Design the wheel that drives a small rover's link track. Measure from the track's inboard edge, along the drive axis.

- **Track:** 46 wide, 8 pitch. Knuckles 4 in diameter stand free for 3.3 at both edges. Two rows of guide horns reach 7.5 inward from the pin line, at 13.2 to 15 and at 31 to 32.8.
- **Drive:** a 12 diameter shaft coupling comes from the inboard side and ends in a shoulder at 10.2. From there an 8 diameter spigot with two flats 6 apart runs to 22.2. It has an M3 thread in its end, for a 10 long screw with a 9 washer.
- **Neighbour:** a 50 diameter wheel turns on an axis 55 away.

All sizes are in mm. The stalled motor gives 0.6 N m, and normal speed is up to 160 rpm, in mud and grit. Ten a year.

The track can only be driven at its edges, so the sprocket has two toothed rings, each 2.8 mm wide. Twenty teeth give a pitch radius of 4 / sin 9° = 25.6 mm. The 55 mm tip diameter clears the next wheel by 2.5 mm; 22 teeth would use up that gap.

The horns reach in to a radius of 17.8 mm. Between the rings the body therefore narrows to a 30 mm drum, which leaves them 2.8 mm.

The inboard side is hollow for the coupling. A double-D bore with 0.3 mm play takes the torque: about 170 N on each half flat, 32 mm², or 5 MPa on average. The screw only holds the sprocket on. Ten 2.4 mm spokes carry the outboard ring and leave openings for soil.

PA12 is tough enough for grit. Powder printing makes the hollow, rings and spokes in one piece without supports.

The part in CadQuery (millimetres):

```python
"""Sprocket."""

import math
import cadquery as cq

M3_CLEAR = 3.4
PRINT_PLAY = 0.3  # round what is set into a print
PLATE_W = 156
SHEET_T, BEND_R = 2, 2
BEND_OUT = BEND_R + SHEET_T
SKIRT_Y = PLATE_W / 2 + BEND_OUT  # outer face
TRACK_Y = 108
TRACK_W = 46
PITCH = 8
KNUCKLE_R = 2
TEETH = 20
SPROCKET_D = 55
RING_W = 2.8
PITCH_R = PITCH / 2 / math.sin(math.pi / TEETH)
SPROCKET_Y = TRACK_Y - TRACK_W / 2
RING_BORE, HUB_D, HUB_BORE, SPOKES, SPOKE_W, SPOKE_SINK, HUB_SINK = 39, 19, 10, 10, 2.4, 1.5, 5
DRUM_D, FLARE_D, FLARE_L, DRUM_WALL, INNER_HUB_D, HUB_FLOOR = 30, 46, 12, 2, 14, 3
COUPLING_L = 12
COUPLING_GAP = 1.2
SPIGOT_D, SPIGOT_AF, SPIGOT_L = 8, 6, 12
COUPLING_Y = SKIRT_Y + COUPLING_GAP
HUB_SEAT = COUPLING_Y + COUPLING_L - SPROCKET_Y  # on the sprocket's axis
HUB_SCREW_SEAT = HUB_SEAT + SPIGOT_L + 0.5 + HUB_FLOOR


def polar(r, angle, centre=(0, 0)):
    return centre[0] + r * math.cos(math.radians(angle)), centre[1] + r * math.sin(math.radians(angle))


drum, flare, ring, face = DRUM_D / 2, FLARE_D / 2, RING_BORE / 2, TRACK_W
gap = KNUCKLE_R + 0.15

# hourglass, hollow on the motor's side
sprocket = (
    cq.Workplane("XZ")
    .moveTo(flare, RING_W)
    .radiusArc((drum, FLARE_L), FLARE_L)
    .lineTo(drum, face - FLARE_L)
    .radiusArc((flare, face - RING_W), FLARE_L)
    .lineTo(ring, face - RING_W)
    .lineTo(ring, face - SPOKE_SINK)
    .lineTo(HUB_D / 2, face - HUB_SINK)
    .lineTo(0, face - HUB_SINK)
    .lineTo(0, HUB_SEAT)
    .lineTo(INNER_HUB_D / 2, HUB_SEAT)
    .lineTo(INNER_HUB_D / 2, HUB_SEAT + SPIGOT_L)
    .lineTo(drum - DRUM_WALL, HUB_SEAT + SPIGOT_L)
    .lineTo(drum - DRUM_WALL, FLARE_L)
    .radiusArc((ring, 1), -FLARE_L - DRUM_WALL)
    .lineTo(flare, 1)
    .close()
    .revolve(360, (0, 0, 0), (0, 1, 0))
)

# toothed rings
teeth = (
    cq.Sketch()
    .circle(SPROCKET_D / 2)
    .circle(ring, mode="s")
    .parray(PITCH_R, 0, 360, TEETH)
    .circle(gap, mode="s")
    .polygon([polar(gap, -120), (3, -4.2), (3, 4.2), polar(gap, 120), polar(gap, -120)], mode="s")
)
toothed_ring = cq.Workplane("XY").placeSketch(teeth).extrude(RING_W)
sprocket = sprocket.union(toothed_ring).union(toothed_ring.translate((0, 0, face - RING_W)))

# windows between the spokes
windows = (
    cq.Sketch()
    .circle(ring)
    .circle(HUB_D / 2, mode="s")
    .parray(ring / 2, 0, 360, SPOKES)
    .rect(ring + 2, SPOKE_W, mode="s")
)
sprocket = sprocket.cut(
    cq.Workplane("XY", origin=(0, 0, HUB_SCREW_SEAT)).placeSketch(windows).extrude(face - HUB_SCREW_SEAT)
)

sprocket = (
    sprocket.faces(">Z")
    .workplane(origin=(0, 0, face))
    .cboreHole(M3_CLEAR, HUB_BORE, face - HUB_SCREW_SEAT)
)

# double-D bore
double_d = (
    cq.Sketch()
    .circle((SPIGOT_D + PRINT_PLAY) / 2)
    .rect(2 * SPIGOT_D, SPIGOT_AF + PRINT_PLAY, mode="i")
)
sprocket = sprocket.cut(
    cq.Workplane("XY", origin=(0, 0, HUB_SEAT))
    .placeSketch(double_d)
    .extrude(HUB_SCREW_SEAT - HUB_FLOOR - HUB_SEAT)
)

result = sprocket
```
